Body of a small servo motor, holding wound stator and rear bearing in line. Datum: mounting face and shaft axis; z rearward, y up.
- Stator: steel, 55.08 ±0.01 outside, z 18.5–43; 1.91 N m, −20 to 100 °C; key 2×6 on top, centred at z 43.
- Connection board behind the stator: ring 51.6 × 33, z 47.2–48.4; coil ends soldered at radius 24.6.
- Front flange: 60 square, seam z 8, spigot 55.37 to z 12.5; M3 at (−16.6, 26.5) and every 90°.
- Rear bearing: 26 outside, z 49.5–57.5; 138 N radial, 148 N axial.
- Encoder: face z 61; M2.5 at radius 19, 0°/120°/240°; 1.9 peg at 205°.
- Cover: seam z 56.5, bore 53.1, O-ring cord 1.5; M3 at (−26.2, 16.3), (26.2, −16.3); 2.2 peg at (16.3, −26.2).
- Power socket: seat y 29.4, centre x 2.5, z 45; M2 screws 22 apart; 8.6×1.8 nose at x 1.1, z 50.3; earth plug 1.8×1.2 beside it at x 6.7; gasket round both, cord 1.2, centre line 16.4×14.2.
- Earth screw: M3, radius 20, 300°.
- Mounting-screw heads: 7 wide at (±24.75, ±24.75).
- IP67. 200,000 yearly.

The stator has to stay tight at 100 °C, and the bearing has to run true to it. Frame and rear wall are therefore one die casting in aluminium A380, and the stator bore and bearing seat are cut in one chucking.

The bore is 55 mm, +0.02/0, which gives 0.05 to 0.09 of shrink grip. Aluminium outgrows steel by about 0.043 on the way to 100 °C, so 0.007 to 0.047 remains. Only z 18.5 to 34 grips. Behind that the bore is relieved by 0.2 for resin, which keeps the key's slot, z 40 to 46, out of the stretched wall.

The bearing seat opens to the rear. It has a shoulder in front and a circlip groove behind, which take thrust both ways. Screw holes outside the seals are blind, and a rib inside backs the socket's screw hole nearer the middle. The corners are hollowed to R6, which clears the mounting-screw heads by about 0.4. Outer walls have 0.5° of draft.

The model, in build123d:

```python
"""Frame."""

import math
from build123d import *

SIDE = 60
SEAM_Z = 8
BODY_Z = 56.5
FLAT_W, RELIEF_R, EDGE_R = 40.4, 6, 2.5
DRAFT, CAST_R = 0.5, 0.6
SCREW_OUT, SCREW_ALONG, COVER_SCREW_OUT, COVER_SCREW_ALONG = 26.5, 16.6, 26.2, 16.3
FLANGE_SCREWS = [(-SCREW_ALONG, SCREW_OUT), (-SCREW_OUT, -SCREW_ALONG), (SCREW_ALONG, -SCREW_OUT), (SCREW_OUT, SCREW_ALONG)]
COVER_SCREWS = [(-COVER_SCREW_OUT, COVER_SCREW_ALONG), (COVER_SCREW_OUT, -COVER_SCREW_ALONG)]
COVER_PEG_AT = (COVER_SCREW_ALONG, -COVER_SCREW_OUT)
COVER_PEG_L = 2
COVER_PEG_HOLE = 2.5
BLIND_THREAD = 6.5
BLIND_DRILL = 8.5
LEAD_IN = 0.4
REAR_PLAY = 0.02  # filled by retaining compound, so that the encoder's gap has no end play
REAR_BEARING = (10, 15.1, 15.7, 26, 8)  # 6000
REAR_BEARING_Z = 49.5
REAR_SEAT_Z = REAR_BEARING_Z + REAR_BEARING[4]  # the bearing goes in from behind, and its circlip lies here
CLIP_GROOVE_D, CLIP_GROOVE_W = 27.2, 1.3  # DIN 472, 26 mm bore
GROOVE_W = 2
GROOVE_LAND = 1.2
COVER_GROOVE_D = 50.7
MOUTH_D = 55.4
CORE_DRAFT = 3
SHEETS = 70
SHEET_T = 0.35
STACK = SHEETS * SHEET_T
STACK_Z = 18.5
STACK_END_Z = STACK_Z + STACK
STATOR_D = 55
STATOR_KEY = (2, 6)
STATOR_KEY_Z = STACK_END_Z
STATOR_KEY_GRIP = 0.01
NECK_DEPTH = 0.2
REAR_EDGE_R = 0.8
MOUTH_Z = 17
GRIP_END_Z = 34  # from here to the shoulder the bore is relieved and holds resin, so that the key's slot lies behind the shrunk wall
BOSS_Z, WALL_Z, FACE_Z = 47.5, 58, 61  # bearing boss and both sides of the rear wall
REAR_ROOM = [(27, STACK_END_Z - 1), (26.8, 53), (22.5, WALL_Z), (16.1, WALL_Z), (15.5, BOSS_Z - 0.5)]  # over 1.5 clear of the board's live pads
SHOULDER_D, REAR_SPIGOT_D = 23.6, 52.9
BASE_SCREW_R, BASE_SCREW_ANGLES, BASE_THREAD = 19, (0, 120, 240), 2.5
EARTH_R = 20
EARTH_ANGLE = 300
SCREW_BOSS_D, SCREW_BOSS_Z = 6, 55.5
DOWEL_R, DOWEL_ANGLE, DOWEL_HOLE = 19, 205, 2.1
PAD_Y, PAD_L, PAD_W, PAD_R = 29.4, 30, 18, 2.5  # a level seat for the socket in the drafted wall
PAD_THREAD, PAD_THREAD_DEPTH, PAD_DRILL = 2, 3.2, 3.8  # blind, as they lie outside the gasket
PAD_RIB_AT, PAD_RIB_R = (-8.7, 26.5), 2.1  # closes the one nearer the middle
LEAD_WINDOW_L, LEAD_WINDOW_W, LEAD_WINDOW_R, LEAD_WINDOW_Z = 13.4, 4, 1.7, 49.5
POWER_X, POWER_Z = 2.5, 45
POWER_SCREW_X = 11
UP = (Align.CENTER, Align.CENTER, Align.MIN)


def level(z):
    return Plane.XY.offset(z)


def deck(x, y, z):
    """A plane on top of the motor: its normal points up, its own y to the front."""
    return Plane((x, y, z), x_dir=(1, 0, 0), z_dir=(0, 1, 0))


def polar(r, angle):
    return r * math.cos(math.radians(angle)), r * math.sin(math.radians(angle))


def lean(length, angle=DRAFT):
    return length * math.tan(math.radians(angle))


def half_section(*points, rounded=(), radius=0):
    """A closed outline of (r, z) points, ready to revolve about z."""
    with BuildSketch(Plane.XZ) as outline:
        with BuildLine():
            Polyline(*points, close=True)
        make_face()
        if rounded:
            fillet([outline.vertices().sort_by_distance((r, z, 0))[0] for r, z in rounded], radius)
    return outline.sketch


def body_section(side, flat):
    with BuildSketch() as outline:
        Rectangle(side, flat)
        Rectangle(flat, side)
        fillet(outline.vertices().group_by(lambda v: round(v.X**2 + v.Y**2))[0], RELIEF_R)
        fillet(outline.vertices().group_by(lambda v: round(v.X**2 + v.Y**2))[-1], EDGE_R)
    return outline.sketch


def drafted(sketch, plane, height, angle=DRAFT):
    """The sketch raised from the plane, its walls leaning in."""
    with BuildPart() as prism:
        extrude(plane * sketch, amount=height, dir=plane.z_dir)
        walls = prism.faces().filter_by(lambda f: abs(f.normal_at().dot(plane.z_dir)) < 0.01)
        draft(walls, plane, angle)
    return prism.part


def rounded_box(length, width, radius=0):
    with BuildSketch() as outline:
        RectangleRounded(length, width, radius) if radius else Rectangle(length, width)
    return outline.sketch


def tapped_hole(plane, thread, pitch, thread_depth, drill_depth):
    """A blind tapped hole with its drill point; the plane's normal points into the metal."""
    core = (thread - pitch) / 2
    with BuildPart() as hole:
        revolve(half_section((0, 0), (thread / 2, 0), (thread / 2, thread_depth), (core, thread_depth), (core, drill_depth), (0, drill_depth + lean(core, 20))), Axis.Z)
    return plane * hole.part


def frame_skin(start=SEAM_Z):
    grow = 2 * lean(SEAM_Z - start)
    with BuildPart() as skin:
        add(drafted(body_section(SIDE + grow, FLAT_W + grow), level(start), BODY_Z - start))
        fillet(skin.faces().sort_by(Axis.Z)[-1].edges(), REAR_EDGE_R)
    return skin.part


def frame_rear_room():
    """The cast room behind the stator, with the bosses for the encoder's screws and the earth screw."""
    with BuildPart() as room:
        revolve(half_section(*REAR_ROOM, (0, REAR_ROOM[-1][1]), (0, REAR_ROOM[0][1]), rounded=REAR_ROOM[1:4], radius=1), Axis.Z)
        spots = [(BASE_SCREW_R, angle) for angle in BASE_SCREW_ANGLES] + [(EARTH_R, EARTH_ANGLE)]
        with Locations(*[Location((*polar(r, angle), 0), (0, 0, angle)) for r, angle in spots]):  # each runs from the bearing boss to the wall
            add(drafted(rounded_box(12, SCREW_BOSS_D + 0.4), Plane((1, 0, WALL_Z + 1), (1, 0, 0), (0, 0, -1)), WALL_Z + 1 - SCREW_BOSS_Z, 2 * CORE_DRAFT), mode=Mode.SUBTRACT)
        fillet(room.faces().filter_by(GeomType.PLANE).filter_by_position(Axis.Z, SCREW_BOSS_Z - 0.1, WALL_Z - 0.1).edges(), CAST_R)
        with Locations((*PAD_RIB_AT, STACK_END_Z - 1)):
            Cone(PAD_RIB_R, PAD_RIB_R + lean(WALL_Z - STACK_END_Z, 2 * DRAFT), WALL_Z - STACK_END_Z, align=UP, mode=Mode.SUBTRACT)
    return room.part


def frame_bore_outline():
    mouth, r = MOUTH_D / 2, STATOR_D / 2
    return [(mouth + LEAD_IN, SEAM_Z), (mouth, SEAM_Z + 2 * LEAD_IN), (mouth, MOUTH_Z), (r, MOUTH_Z + 2 * LEAD_IN),
            (r, GRIP_END_Z), (r + NECK_DEPTH, GRIP_END_Z + 0.6), (r + NECK_DEPTH, STACK_END_Z)]


def frame_seat_outline():
    """The bearing's shoulder, a relief, and the seat, which runs out through the rear face."""
    seat, hole, relief = (REAR_BEARING[3] + REAR_PLAY) / 2, SHOULDER_D / 2, REAR_BEARING_Z + CLIP_GROOVE_W
    return [(hole + LEAD_IN, BOSS_Z), (hole, BOSS_Z + LEAD_IN), (hole, REAR_BEARING_Z), (seat + NECK_DEPTH, REAR_BEARING_Z), (seat + NECK_DEPTH, relief), (seat, relief),
            (seat, FACE_Z - LEAD_IN), (seat + LEAD_IN, FACE_Z)]


def frame_spigot_outline():
    r, groove, z = REAR_SPIGOT_D / 2, COVER_GROOVE_D / 2, BODY_Z + GROOVE_LAND
    return [(r, BODY_Z), (r, z), (groove, z), (groove, z + GROOVE_W), (r, z + GROOVE_W), (r, FACE_Z - LEAD_IN), (r - LEAD_IN, FACE_Z)]


with BuildPart() as frame:
    add(frame_skin())
    revolve(half_section((0, BODY_Z), *frame_spigot_outline(), (0, FACE_Z)), Axis.Z)
    revolve(half_section((0, SEAM_Z), *frame_bore_outline(), (20, STACK_END_Z), (20, BOSS_Z), *frame_seat_outline(), (0, FACE_Z)), Axis.Z, mode=Mode.SUBTRACT)
    add(frame_rear_room(), mode=Mode.SUBTRACT)
    with Locations((0, 0, REAR_SEAT_Z)):
        Cylinder(CLIP_GROOVE_D / 2, CLIP_GROOVE_W, align=UP, mode=Mode.SUBTRACT)
    for x, y in FLANGE_SCREWS:
        add(tapped_hole(Plane((x, y, SEAM_Z)), 3, 0.5, BLIND_THREAD, BLIND_DRILL), mode=Mode.SUBTRACT)
    for x, y in COVER_SCREWS:
        add(tapped_hole(-Plane((x, y, BODY_Z)), 3, 0.5, BLIND_THREAD, BLIND_DRILL), mode=Mode.SUBTRACT)
    with Locations((*COVER_PEG_AT, BODY_Z)):
        Hole(COVER_PEG_HOLE / 2, COVER_PEG_L + 0.5)
    with BuildSketch(level(FACE_Z)):
        with Locations(*[polar(BASE_SCREW_R, a) for a in BASE_SCREW_ANGLES]):
            Circle(BASE_THREAD / 2)
        with Locations(polar(EARTH_R, EARTH_ANGLE)):
            Circle(3 / 2)
        with Locations(polar(DOWEL_R, DOWEL_ANGLE)):
            Circle(DOWEL_HOLE / 2)
    extrude(amount=SCREW_BOSS_Z - FACE_Z, mode=Mode.SUBTRACT)
    pad = deck(POWER_X, PAD_Y, POWER_Z)
    extrude(pad * rounded_box(PAD_L, PAD_W, PAD_R), amount=1, mode=Mode.SUBTRACT)
    with BuildSketch(pad):
        with Locations((0, POWER_Z - LEAD_WINDOW_Z)):
            RectangleRounded(LEAD_WINDOW_L, LEAD_WINDOW_W, LEAD_WINDOW_R)
        with Locations((-POWER_X, POWER_Z - STATOR_KEY_Z)):
            SlotOverall(STATOR_KEY[1], STATOR_KEY[0] - STATOR_KEY_GRIP, rotation=90)
    extrude(amount=-9, mode=Mode.SUBTRACT)
    for side in (-1, 1):
        add(tapped_hole(-deck(POWER_X + side * POWER_SCREW_X, PAD_Y, POWER_Z), PAD_THREAD, 0.4, PAD_THREAD_DEPTH, PAD_DRILL), mode=Mode.SUBTRACT)

result = frame.part
```
